Under the legs of a centrifuge seat runs a box beam of aluminium sheet, open at its outer end. The end has to be closed, and it also carries a steel weight that balances the seat against the one opposite.

Heights from the seat's pivot, widths from the middle:
- Inside, the box is 315 wide and reaches from −355 to −184. Its lower corners have 7 mm inside radii; a flat lid closes the top. The end becomes a permanent part of the box.
- The weight is a plate of 260 × 135 × 15, 4.1 kg, centred at −268 behind the end. It has M8 threads at (±79, −318) and (0, −217), and must come out for rebalancing, through the box's inner end, which stays open.
- At 40 rpm and a radius of 2.63 m it pushes outward with 190 N.

Four pieces cover a year.

The weight sits inside and is thrown outward, so it presses against this plate instead of hanging on its screws. 190 N is little for a 5 mm sheet held at its edges.

I take 5052, which welds well to the aluminium box, and laser-cut it to 314 × 170 mm to fill the opening. The lower corners have 8 mm radii, 1 mm more than the bends they sit in, so they clear them. The straight edges have 0.5 mm of play each: a plate exactly as wide and as high as the opening would jam in a box folded half a millimetre narrow. The weld fills the gaps.

Three 9 mm holes match the weight's threads, and the screws come in from outside, where a fitter can reach them. A window of 228 × 67 mm lies between the holes. The weight overlaps it by 16 mm at the sides and 34 mm above and below, so it still bears all round.

The model, in OpenSCAD:

```openscad
// Foot box end.

$fn = 96;

eps = 0.01;

CLEAR_M8 = 9;
BOX_W = 325;
BOX_Z = [-360, -184];
BOX_T = 5;
END_PLAY = 0.5;  // on each edge; the weld fills it
BOX_WINDOW = [228, 67];
BOX_WINDOW_R = 4;
BOX_WINDOW_Z = -268;
WEIGHT_SCREWS = [[-79, -318], [79, -318], [0, -217]];

END_W = BOX_W - 2 * BOX_T - 2 * END_PLAY;
END_H = BOX_Z[1] - BOX_Z[0] - BOX_T - 2 * END_PLAY;
END_TOP = BOX_Z[1] - END_PLAY;
END_R = BOX_T + 3;

// Plain holes, down from z = 0.
module drill(points, d, depth) {
    for (p = points)
        translate([p[0], p[1], -depth - eps])
            cylinder(d = d, h = depth + 2 * eps);
}

module rounded_rectangle(size, r) {
    offset(r = r)
        square([size[0] - 2 * r, size[1] - 2 * r], center = true);
}

// Square corners at the top, round ones at the bottom.
module outline() {
    hull() {
        translate([-END_W / 2, END_TOP - END_H + END_R])
            square([END_W, END_H - END_R]);
        for (x = [-1, 1])
            translate([x * (END_W / 2 - END_R), END_TOP - END_H + END_R])
                circle(r = END_R);
    }
}

difference() {
    translate([0, 0, -BOX_T])
        linear_extrude(height = BOX_T)
            difference() {
                outline();
                translate([0, BOX_WINDOW_Z])
                    rounded_rectangle(BOX_WINDOW, BOX_WINDOW_R);
            }
    drill(WEIGHT_SCREWS, CLEAR_M8, BOX_T);
}
```
